Two inductive sensors on a turning column find its home position by reading a fixed metal target. This part is that target.

- Datum: slew axis and floor.
- The sensors look down from 443 high. They lie side by side, 18 wide each with centres 32 apart, between radius 421 and 457, and sense near their outer ends.
- They switch up to 5 mm away. The gap wanted is 2.5.
- Their holder ends at radius 430, with its underside at 440.
- The target is carried by a fixed post, 30 wide, with its outer face at radius 435 and M6 threads at heights 376 and 408.
- Post and column may stray by 4 mm in height from one machine to the next.
- No load but vibration; dusty air. 120 a year.

The gap must be right although the welded neighbours stray by 4 mm, so the flag has to slide. It is an angle of 3 mm S235, cut by laser, bent once and zinc-plated.

The upright leaf lies on the post's face. Two slots, 18 × 6.6 mm, let it move 6 mm up or down on M6 screws, which covers the 4 mm with some left. A feeler sets it.

The upper leaf points outward, to radius 464 mm, and so lies under the sensing ends without reaching the holder, which stops 5 mm short of it. At the middle setting its top is at 440.5 mm, 2.5 mm under the sensors. The width of 50 mm covers both sensors at once: 32 mm between centres plus 18 mm.

CAD program (FreeCAD, mm):

```python
"""Home flag. About the slew axis, with the post on +x."""

import FreeCAD as App
import Part
from FreeCAD import Vector

CLEAR = {3: 3.4, 4: 4.5, 5: 5.5, 6: 6.6, 8: 9, 10: 11, 12: 13.5, 16: 17.5, 20: 22}
DRUM_TOP = 310
SEAT_T = 25
RECESS = 3
SEAT_TOP = DRUM_TOP + SEAT_T
SENSOR_GAP = 2.5  # half of the sensors' range
RACE_H = 56
RACE_STEP = 10
RING_Z = SEAT_TOP - RECESS
TABLE_Z, TABLE_T = RING_Z + RACE_STEP + RACE_H - RECESS, 23
TABLE_TOP = TABLE_Z + TABLE_T
FOOT_T = 22
FOOT_TOP = TABLE_TOP + FOOT_T
HOLDER_T = 3
POST_TO = 435
HOME_TOP, HOME_FOOT, HOME_TO, HOME_W, HOME_T = FOOT_TOP + HOLDER_T - SENSOR_GAP, 360, 464, 50, 3
HOME_SCREWS = [(0, 376), (0, 408)]
HOME_SLOT = 18


def bent_strip(x0, x1, z0, z1, t, width):
    """A sheet bent at right angles to an inside radius of 1.5 t, up from z0 and then out to x1."""
    y = -width / 2
    inner = Vector(x0 + t, y, z1 - t)
    outer = Vector(x0, y, z1)
    outside = outer + Vector(2.5 * t, 0, -2.5 * t)  # centre of the bend
    diagonal = Vector(-1, 0, 1).normalize()
    points = [
        Vector(x0, y, z0),
        Vector(x0, y, outside.z),
        Vector(outside.x, y, z1),
        Vector(x1, y, z1),
        Vector(x1, y, inner.z),
        Vector(outside.x, y, inner.z),
        Vector(inner.x, y, outside.z),
        Vector(inner.x, y, z0),
    ]
    section = Part.Wire([
        Part.LineSegment(points[0], points[1]).toShape(),
        Part.Arc(points[1], outside + diagonal * (2.5 * t), points[2]).toShape(),
        Part.LineSegment(points[2], points[3]).toShape(),
        Part.LineSegment(points[3], points[4]).toShape(),
        Part.LineSegment(points[4], points[5]).toShape(),
        Part.Arc(points[5], outside + diagonal * (1.5 * t), points[6]).toShape(),
        Part.LineSegment(points[6], points[7]).toShape(),
        Part.LineSegment(points[7], points[0]).toShape(),
    ])
    return Part.Face(section).extrude(Vector(0, width, 0))


def upright_slot(x, y, z, length, width, depth):
    """A slot along z, cut from x towards +x; length is overall."""
    r = width / 2
    h = length / 2 - r
    outline = Part.Wire([
        Part.LineSegment(Vector(x, y + r, z - h), Vector(x, y + r, z + h)).toShape(),
        Part.Arc(Vector(x, y + r, z + h), Vector(x, y, z + h + r), Vector(x, y - r, z + h)).toShape(),
        Part.LineSegment(Vector(x, y - r, z + h), Vector(x, y - r, z - h)).toShape(),
        Part.Arc(Vector(x, y - r, z - h), Vector(x, y, z - h - r), Vector(x, y + r, z - h)).toShape(),
    ])
    return Part.Face(outline).extrude(Vector(depth, 0, 0))


piece = bent_strip(POST_TO, HOME_TO, HOME_FOOT, HOME_TOP, HOME_T, HOME_W)
for y, z in HOME_SCREWS:
    piece = piece.cut(upright_slot(POST_TO, y, z, HOME_SLOT, CLEAR[6], HOME_T))

result = piece
Part.show(result)
```
